A lithium pack in a window cleaning robot must not rattle, yet it may swell with age. Something soft has to go between the pack and the plate that holds it down.
- The pack's top face is 21 x 53 mm; it weighs 62 g. Datum: the middle of that face.
- The plate's underside is 3 mm above the datum. It has a pocket over the pack, 14 x 46 mm with 2 mm corners and 0.6 mm deep.
- The pack may swell by up to 3 mm toward the plate.
- The robot works at any angle on upright glass.
- The part has to stay on the plate while the plate is turned over and fitted.
- 30,000 a year.

From the pack to the pocket's roof is 3.6 mm. A pad 5 mm thick is squeezed by 1.4 mm there, or 28%. That holds the 62 g pack still at any angle without pressing hard on its soft cells.

When the pack has swollen by the full 3 mm, 0.6 mm is left. The foam then lies flattened in its pocket, and the pack just reaches the plate. This takes a soft open-cell foam, such as polyurethane of 30 kg/m³: only 2.5% of it is solid, or 0.13 mm of the 5 mm. A closed-cell foam would press hard on the swollen cells. Without the pocket there would be no room left for the foam.

The outline is 13 x 45 mm with 2 mm corners, which leaves 0.5 mm all round in the pocket. The foam is self-adhesive, so the pad stays in place when the plate is turned over. It is cut from sheet with a steel-rule die.

CAD program (OpenSCAD, mm):

```openscad
// Battery pad.

$fn = 96;

BATTERY_L = 21;
BATTERY_W = 53;
BATTERY_PAD = [BATTERY_L - 8, BATTERY_W - 8, 2];  // length, width, corner radius
PAD_FOAM = 5;

module centred(length, width, r) {
    offset(r = r)
        square([length - 2 * r, width - 2 * r], center = true);
}

linear_extrude(height = PAD_FOAM)
    centred(BATTERY_PAD[0], BATTERY_PAD[1], BATTERY_PAD[2]);
```
